- Front end of a servo motor: it bolts to the machine, carries the front bearing and closes the housing. All positions are from the mounting face, rearward positive.
- Machine side: pilot 130 j6, four 12 mm holes on a 165 mm circle.
- Bearing: 30 × 72 × 19 mm, front face at 9 mm. It locates the shaft both ways, with a shim behind it, and sits in a steel ring of 82 mm outside, cast in.
- Housing: joint at 14 mm, bore 133 mm, M5 threads at (±43, ±65) and (±65, ±43). Dust must stay out.
- Shaft shoulder at −3 mm; a pulley may be pushed up to it and must run clear.
- Winding: begins at 32.7 mm; its insulation, more than 55 mm from the axis, at 30 mm.
- Load: up to 1,826 N radial at the bearing; 23.2 Nm of reaction torque.
- Quantity: 5,000 a year.

The shield ties three round fits together: pilot, bearing and housing spigot. I die-cast it in A380 round the steel seat and turn both sides.

The flange is 143.5 mm square and 14 thick, which leaves metal round the holes on the 165 mm circle. A ring-shaped recess, 20 mm deep, takes out the mass between pilot and hub. Four ribs, 19.5 mm wide, cross it toward the bolt holes and carry the belt's pull from the bearing to the screws. They are cored from behind so that they don't become thick lumps.

A shoulder behind the bearing and a 75 × 2.65 mm groove for a retaining ring in front hold it both ways. The hub's face stands at −2.5 mm, half a millimetre short of the shaft's shoulder, so a pulley up to 118 mm across runs clear. The pilot's rim, 120 mm inside, stands further out, at −3.4 mm: a wider pulley needs a boss on its back that holds it clear of the pilot and of the machine's plate.

The eight M5 heads sink into edge notches 8.5 mm deep, below the mounting face. The 132.96 mm spigot has an O-ring groove.

CAD program (CadQuery, mm):

```python
"""Front shield."""

from math import cos, radians, sin, tan
import cadquery as cq

FRAME = 143.5
HALF = FRAME / 2
FLANGE_T, FLANGE_CORNER = 14, 10
BOLT_CIRCLE, BOLT_HOLE = 165, 12
PILOT_D, PILOT_H = 130, 3.4
STOCK = 0.5  # machining stock on the die castings
LEAD_IN = 0.5
DRAFT_IN = 2
DRAFT_SHORT = 3
RECESS_D = 120
RECESS_FLOOR_D, RECESS_Z, SHIELD_BACK = 110, 20, 24
HUB_D, HUB_Z, HUB_MOUTH = 82, -2.5, 73  # behind the shaft's shoulder, so that a pulley runs clear
HUB_STEP_D, HUB_STEP_Z = 95, 4
HUB_BACK, HUB_LIP_D = 31, 65
RIB_W, RIB_Z, RIB_PAD_D, RIB_PAD_Z = 19.5, 0, 90, -1.8
EJECTOR_D, EJECTOR_R, EJECTOR_PITCH = 5.5, 52, 10
NOTCH_R, NOTCH_Z = 6, 8.5
SHIELD_SCREW = (43, 65)
SHIELD_SPIGOT_D, SPIGOT_PLAY = 133, 0.04
GLAND_W = 2
GLAND_DEPTH = 1.15
SHIELD_GLAND_Z = 18
FRONT_OD = 72
FRONT_W = 19
FRONT_Z = 9
FRONT_SEAT_OD = 82
FLOOR_STOCK = 0.8
ANCHOR_W, ANCHOR_DEPTH = 4, 1
CLIP_T = 2.5
CLIP_GROOVE_D = 75
CLIP_GROOVE_W = 2.65
SHIM_T = CLIP_GROOVE_W - CLIP_T
SEAT_Z = FRONT_Z + SHIM_T
CLEARANCE = {3: 3.4, 4: 4.5, 5: 5.5}


def polar(r, angle):
    return r * cos(radians(angle)), r * sin(radians(angle))


def lean(depth, angle):
    """How far a drafted wall leans over its depth."""
    return depth * tan(radians(angle))


def outline(corners):
    """A closed sketch through (u, v) or (u, v, corner radius)."""
    points = [c[:2] for c in corners]
    sketch = cq.Sketch().polygon([*points, points[0]])
    for u, v, radius in (c for c in corners if len(c) == 3):
        sketch = sketch.vertices(cq.selectors.NearestToPointSelector((u, v, 0))).fillet(radius).reset()
    return sketch


def section(corners):
    """Half a section through the axis, from (radius, z) corners."""
    return cq.Workplane("XZ").placeSketch(outline(corners))


def gland(radius, z):
    """Corners of an O-ring groove in a spigot, with z rising."""
    return [(radius, z), (radius - GLAND_DEPTH, z), (radius - GLAND_DEPTH, z + GLAND_W), (radius, z + GLAND_W)]


def beside_corners(x, y):
    """Eight points, one on each side of each corner."""
    return [(i * a, j * b) for i, j in ((1, 1), (-1, 1), (-1, -1), (1, -1)) for a, b in ((y, x), (x, y))[::i * j]]


SHIELD_SCREWS = beside_corners(*SHIELD_SCREW)
BOLT_HOLES = [polar(BOLT_CIRCLE / 2, 45 + 90 * k) for k in range(4)]
RECESS_WALL = [(RECESS_D / 2 - 0.2, 0.5), (RECESS_FLOOR_D / 2, RECESS_Z)]


def notch_outline(z):
    """The notch round a shield screw at height z, open to the outside."""
    x, y = SHIELD_SCREW
    notch_r = NOTCH_R - lean(z, DRAFT_IN)
    notch_tip = y - notch_r / tan(radians(22.5))
    notch_open = HALF + 3
    corners = [(x + notch_r, notch_tip, notch_r), (x + notch_r, notch_open), (x + notch_r - notch_open + notch_tip, notch_open)]
    return outline(corners).moved(cq.Location((0, 0, z)))


def arc_slot(radius, width, start, end, z):
    """A closed wire round a slot that follows an arc about the axis."""
    outer, inner, middle = radius + width / 2, radius - width / 2, (start + end) / 2
    (sx, sy), (ex, ey) = polar(radius, start), polar(radius, end)
    sdx, sdy = polar(width / 2, start - 90)
    edx, edy = polar(width / 2, end + 90)
    return (
        cq.Workplane("XY", origin=(0, 0, z))
        .moveTo(*polar(outer, start))
        .threePointArc(polar(outer, middle), polar(outer, end))
        .threePointArc((ex + edx, ey + edy), polar(inner, end))
        .threePointArc(polar(inner, middle), polar(inner, start))
        .threePointArc((sx + sdx, sy + sdy), polar(outer, start))
        .close()
        .val()
    )


def bearing_seat(bore, outside, width):
    """A steel ring, knurled and grooved outside so that the casting keys onto it."""
    a, b, groove = bore / 2, outside / 2, (width - ANCHOR_W) / 2
    return section([
        (a + LEAD_IN, 0), (b, 0), (b, groove), (b - ANCHOR_DEPTH, groove), (b - ANCHOR_DEPTH, groove + ANCHOR_W),
        (b, groove + ANCHOR_W), (b, width), (a, width), (a, LEAD_IN)]).revolve()


def shield_casting():
    """The front shield as it leaves the die, round its steel bearing seat."""
    front, back, seat_end = -STOCK, FLANGE_T + STOCK, SEAT_Z + FRONT_W
    pilot, spigot, recess, step, hub = PILOT_D / 2 + STOCK, SHIELD_SPIGOT_D / 2 + STOCK, RECESS_D / 2, HUB_STEP_D / 2, HUB_D / 2
    notch = (
        cq.Workplane("XY")
        .placeSketch(notch_outline(NOTCH_Z), notch_outline(-1))
        .loft()
        .mirror("YZ", union=True)
    )

    rib_h = RECESS_Z + 1 - RIB_PAD_Z
    rib = (
        cq.Workplane("XY", origin=(EJECTOR_R, 0, RIB_PAD_Z))
        .rect(34, RIB_W)
        .workplane(offset=rib_h)
        .rect(34, RIB_W + 2 * lean(rib_h, DRAFT_IN))
        .loft()
        .intersect(section([
            (hub - 1, RIB_PAD_Z), (RIB_PAD_D / 2, RIB_PAD_Z), (RIB_PAD_D / 2 + 0.2, RIB_Z), (recess + 1, RIB_Z),
            (RECESS_FLOOR_D / 2 + 1, RECESS_Z + 1), (hub - 1, RECESS_Z + 1)]).revolve())
    )
    ejector_pads = (
        cq.Workplane("XY", origin=(0, 0, RIB_Z))
        .pushPoints([(EJECTOR_R, EJECTOR_PITCH / 2), (EJECTOR_R, -EJECTOR_PITCH / 2)])
        .circle(EJECTOR_D / 2)
        .extrude(-0.5, taper=15)
    )
    rib = rib.union(ejector_pads)

    casting = (
        cq.Workplane("XY", origin=(0, 0, back))
        .placeSketch(cq.Sketch().rect(FRAME, FRAME).vertices().fillet(FLANGE_CORNER))
        .extrude(front - back, taper=DRAFT_IN)
        .cut(cq.Workplane("XY").circle(pilot - 1).extrude(HUB_BACK, both=True))
    )
    for k in range(4):
        casting = casting.cut(notch.rotate((0, 0, 0), (0, 0, 1), 90 * k))
    casting = casting.union(section([
        (pilot, front), (pilot - 0.2, -PILOT_H - STOCK), (recess, -PILOT_H - STOCK), RECESS_WALL[0], (*RECESS_WALL[1], 1.5),
        (step + lean(RECESS_Z - HUB_STEP_Z, DRAFT_IN), RECESS_Z, 1.5), (step, HUB_STEP_Z, 0.8), (hub + 0.4, HUB_STEP_Z, 0.8), (hub, HUB_Z - STOCK),
        (HUB_MOUTH / 2 - 0.26, HUB_Z - STOCK), (FRONT_OD / 2, SEAT_Z), (FRONT_OD / 2 + 1, SEAT_Z), (FRONT_OD / 2 + 1, seat_end - FLOOR_STOCK), (HUB_LIP_D / 2, seat_end - FLOOR_STOCK),
        (HUB_LIP_D / 2 + 0.2, HUB_BACK), (FRONT_SEAT_OD / 2 + 3, HUB_BACK, 2), (FRONT_SEAT_OD / 2 + 3.3, SHIELD_BACK, 1.5), (RECESS_FLOOR_D / 2 + 3, SHIELD_BACK, 1),
        (recess + 1.4, 6, 0.8), (spigot - 3.7, 6, 0.8), (spigot - 3.1, SHIELD_BACK), (spigot - 0.2, SHIELD_BACK), (spigot + 0.1, back), (pilot, back)]).revolve())

    core = (  # the ribs are cored from behind
        cq.Workplane("XY", origin=(EJECTOR_R + 1.5, 0, SHIELD_BACK + 2))
        .placeSketch(cq.Sketch().rect(18, 13.5).vertices().fillet(2.5))
        .extrude(RIB_Z + 1.5 - SHIELD_BACK, taper=DRAFT_IN)
    )
    for corner in range(45, 360, 90):
        casting = casting.union(rib.rotate((0, 0, 0), (0, 0, 1), corner))
        casting = casting.cut(core.rotate((0, 0, 0), (0, 0, 1), corner))

    for corner in range(45, 360, 90):  # and so are the corners of the flange
        for start, end in ((-28, -19.5), (-5.5, 5.5), (19.5, 28)):
            casting = casting.cut(cq.Workplane(obj=cq.Solid.makeLoft([
                arc_slot(spigot + 2.8, 4.4, corner + start, corner + end, back),
                arc_slot(spigot + 2.8, 4.4 - 2 * lean(10, DRAFT_SHORT), corner + start, corner + end, back - 10)])))

    return casting.cut(bearing_seat(FRONT_OD, FRONT_SEAT_OD, FRONT_W).translate((0, 0, SEAT_Z)))


pilot, spigot, mouth, seat_end = PILOT_D / 2, (SHIELD_SPIGOT_D - SPIGOT_PLAY) / 2, HUB_MOUTH / 2, SEAT_Z + FRONT_W
shield = shield_casting()
# mounting face and pilot
shield = shield.cut(section([
    (FRAME, 0), (pilot, 0), (pilot, LEAD_IN - PILOT_H), (pilot - LEAD_IN, -PILOT_H), (RECESS_D / 2 - 1, -PILOT_H),
    (RECESS_D / 2 - 1, -6), (FRAME, -6)]).revolve())
# joint face and spigot
shield = shield.cut(section([
    (FRAME, FLANGE_T), (spigot, FLANGE_T), *gland(spigot, SHIELD_GLAND_Z), (spigot, SHIELD_BACK - LEAD_IN),
    (spigot - 2 * LEAD_IN, SHIELD_BACK + LEAD_IN), (FRAME, SHIELD_BACK + LEAD_IN)]).revolve())
# hub face, mouth, ring groove and bearing shoulder
shield = shield.cut(section([
    (0, -6), (HUB_D / 2 + 1, -6), (HUB_D / 2 + 1, HUB_Z), (mouth + LEAD_IN, HUB_Z), (mouth, HUB_Z + LEAD_IN), (mouth, SEAT_Z - CLIP_GROOVE_W),
    (CLIP_GROOVE_D / 2, SEAT_Z - CLIP_GROOVE_W), (CLIP_GROOVE_D / 2, seat_end), (0, seat_end)]).revolve())
shield = (
    shield.copyWorkplane(cq.Workplane("XY", origin=(0, 0, HUB_BACK)))
    .pushPoints(BOLT_HOLES)
    .hole(BOLT_HOLE)
    .pushPoints(SHIELD_SCREWS)
    .hole(CLEARANCE[5])
)

result = shield
```
